One cable leaves a robot's turning column near the shoulder, another comes up past it from the floor, and one bracket looks after both.

Datum: midway between two M6 threads at x = ±25 on a flat pad of the column, 104 x 40 mm. x points to the rear, y outward, z up.

1. The arm's harness, 22 mm thick, is held by an M32 conduit fitting. Its axis runs along y, at x = -16 and z = 60, with its wall near y = 23.
2. The laser's conduit, 30 mm thick, hangs free further out. About 100 mm above the pad it must be kept at least 170 mm out, for x = 150 to 180.
3. The conduit may press with 50 N in any direction.
4. Welding shop; people will lean on it.
5. 240 a year.

The job needs an upright wall for the fitting and a wide shelf above it to fend off the conduit. One piece of 6 mm S355 gives both with two bends, laser cut, folded at 10 mm inside radius and powder coated. A casting would need a pattern for a shape that sheet gives directly.

The foot takes two M6 screws. Their holes begin 6.7 mm from the bend and would be pulled oval in folding, so they are drilled after it. The upright is 96 mm wide, with a 32.5 mm hole for the fitting, clear of both bends. The shelf lies 98 to 104 mm above the pad. It sweeps outward and rearward to y = 188, and its corners are rounded by up to 40 mm so the conduit slides past. Square edges, as the laser leaves them, would chafe the conduit and cut whoever leans there, so all round the sheet they are rounded by 2 mm before folding and coating.

With 50 N down on the outer edge the upright bends under 50 x 165 = 8.3 N m. At the fitting's hole 63.5 mm of width remains, and with the rounded edges the stress is about 22 MPa. A person who leans there with 500 N brings ten times that, 221 MPa. On the shelf's rear end the same 500 N bends its 69 mm wide arm under 500 x 203 = 102 N m, which gives about 250 MPa. Both stay under the 355 MPa at which the steel yields.

The part in FreeCAD (millimetres):

```python
"""Harness bracket."""

import math
import FreeCAD as App
import Part
from FreeCAD import Vector

CLEAR = {3: 3.4, 4: 4.5, 5: 5.5, 6: 6.6, 8: 9, 10: 11, 12: 13.5, 16: 18}


def rounded_polygon(points):
    """A face through (x, y) or (x, y, corner radius)."""
    corners = []
    for i, point in enumerate(points):
        p = Vector(point[0], point[1], 0)
        if len(point) < 3:
            corners.append([p])
            continue
        r = point[2]
        before = points[i - 1]
        after = points[(i + 1) % len(points)]
        u = (Vector(before[0], before[1], 0) - p).normalize()
        v = (Vector(after[0], after[1], 0) - p).normalize()
        half = u.getAngle(v) / 2
        inward = (u + v).normalize()
        setback = r / math.tan(half)
        corners.append([p + u * setback, p + inward * (r / math.sin(half) - r), p + v * setback])

    edges = []
    for i, corner in enumerate(corners):
        if len(corner) == 3:
            edges.append(Part.Arc(*corner).toShape())
        edges.append(Part.LineSegment(corner[-1], corners[(i + 1) % len(corners)][0]).toShape())
    return Part.Face(Part.Wire(edges))


def shifted(points, at):
    return [(at[0] + x, at[1] + y) for x, y in points]


HARNESS_PAD, HARNESS_SCREWS = (60, 118, 256), [(35, 118), (85, 118)]
GLAND_THREAD = 32

T = 6
BEND_R = 10  # inside the bends of 6 mm S355
EDGE_R = 2  # all round the sheet, for the conduit and for people who lean there
TRUNK_HOLE = (44, 64)
OUTER_R = BEND_R + T

# Bend axes, as (y, z)
FOOT_BEND = (10, OUTER_R)
SHELF_BEND = (10 + OUTER_R + BEND_R, OUTER_R + 72)

SHELF = rounded_polygon([(0, 0), (22, 0, 10), (76, -92, 20), (76, -172, 30), (152, -172, 30), (152, -84, 40), (46, 96, 12), (0, 96)])
HARNESS_BRACKET = rounded_polygon([(-48, 10), (-48, -16, 6), (48, -16, 6), (48, 10)])
HARNESS_HOLES = shifted(HARNESS_SCREWS, (-HARNESS_PAD[0], -HARNESS_PAD[1]))


def on_bend(axis, r, angle):
    a = math.radians(angle)
    return Vector(-48, axis[0] + r * math.cos(a), axis[1] + r * math.sin(a))


def bend_arc(axis, r, start, end):
    return Part.Arc(*[on_bend(axis, r, a) for a in (start, (start + end) / 2, end)]).toShape()


# The upright with both its bends, as one section along x
section = Part.Wire([
    bend_arc(FOOT_BEND, OUTER_R, -90, 0),
    Part.LineSegment(on_bend(FOOT_BEND, OUTER_R, 0), on_bend(SHELF_BEND, BEND_R, 180)).toShape(),
    bend_arc(SHELF_BEND, BEND_R, 180, 90),
    Part.LineSegment(on_bend(SHELF_BEND, BEND_R, 90), on_bend(SHELF_BEND, OUTER_R, 90)).toShape(),
    bend_arc(SHELF_BEND, OUTER_R, 90, 180),
    Part.LineSegment(on_bend(SHELF_BEND, OUTER_R, 180), on_bend(FOOT_BEND, BEND_R, 0)).toShape(),
    bend_arc(FOOT_BEND, BEND_R, 0, -90),
    Part.LineSegment(on_bend(FOOT_BEND, BEND_R, -90), on_bend(FOOT_BEND, OUTER_R, -90)).toShape(),
])
upright = Part.Face(section).extrude(Vector(96, 0, 0))

foot = HARNESS_BRACKET.extrude(Vector(0, 0, T))

shelf_z = SHELF_BEND[1] + BEND_R
shelf = SHELF.extrude(Vector(0, 0, T))
shelf.Placement = App.Placement(Vector(48, SHELF_BEND[0], shelf_z), App.Rotation(Vector(0, 0, 1), 90))

bracket = foot.multiFuse([upright, shelf]).removeSplitter()

holes = [Part.makeCylinder(CLEAR[6] / 2, T + 2, Vector(x, y, -1)) for x, y in HARNESS_HOLES]
holes.append(Part.makeCylinder(
    (GLAND_THREAD + 0.5) / 2, T + 2,
    Vector(48 - TRUNK_HOLE[1], FOOT_BEND[0] + BEND_R - 1, FOOT_BEND[1] + TRUNK_HOLE[0]),
    Vector(0, 1, 0)))
for hole in holes:
    bracket = bracket.cut(hole)

# without the two lines of its bend; it runs on round the upright and the foot
shelf_edges = [
    e for e in bracket.Edges
    if e.BoundBox.ZLength < 1
    and e.CenterOfMass.z > shelf_z - 0.1
    and e.CenterOfMass.y > SHELF_BEND[0] + 0.1
]
bracket = bracket.makeFillet(EDGE_R, shelf_edges)

result = bracket
Part.show(result)
```
